Every cart needs a plate with its maker's data, serial number and ratings, readable for its whole life on a factory floor. It goes on the upright front face of a painted steel pedestal, 4 mm thick. Four 3.1 mm holes there form a rectangle 124 mm wide and 62 high, for 3 mm blind rivets that grip 3.5 to 5 mm in all. Around the middle of that rectangle there is free space 220 mm wide, and 75 mm both up and down. People brush past it and wipe it down. 40 plates are needed a year.

The rivets decide the thickness: they grip at most 5 mm, and the pedestal takes 4, so the plate is 1 mm thick. Aluminium 5052 doesn't rust where it is scratched or wiped, and it is stiff enough at this size when held at four corners.

The plate measures 136 by 74 mm, which puts the rivet holes 6 mm from each edge. That is nearly two hole diameters, enough to keep the edge from tearing, and it leaves the whole middle free for text. The corners are rounded to 2 mm so that they don't catch sleeves or cloths.

It is laser-cut, holes included, in one operation, so the four holes line up with those in the pedestal without drilling on the spot.

After cutting, the maker's data, the ratings and each cart's own serial number are engraved in the front, 0.2 mm deep in characters at least 3 mm high, and filled with black two-part paint. Ink on bare aluminium would wear off under the cloths. The paint lies below the face, and where some of it is lost the engraving can still be read. That leaves 0.8 mm of metal under the characters. Nine lines, 6 mm apart, take 51 of the 56 mm between the upper and lower rivet heads. The program draws the blank, which is the same for every cart; the text is engraved from each cart's own data.

CAD program (OpenSCAD, mm):

```openscad
// Rating plate: the blank, alike for every cart. Each cart's text is then engraved 0.2 deep in the face at z = LABEL_T and filled with black paint.

$fn = 96;

SIDES = [-1, 1];
RATING_PLATE = [136, 74];
LABEL_T = 1;
LABEL_RIM = 6;
BLIND_RIVET_HOLE = 3.1;
CORNER_R = 2;
eps = 0.01;

module rounded_rectangle(size, r) {
    offset(r) offset(delta = -r) square(size, center = true);
}

module rivet_holes() {
    for (a = SIDES, b = SIDES)
        translate([a * (RATING_PLATE[0] / 2 - LABEL_RIM), b * (RATING_PLATE[1] / 2 - LABEL_RIM), -eps])
            cylinder(d = BLIND_RIVET_HOLE, h = LABEL_T + 2 * eps);
}

difference() {
    linear_extrude(LABEL_T) rounded_rectangle(RATING_PLATE, CORNER_R);
    rivet_holes();
}
```
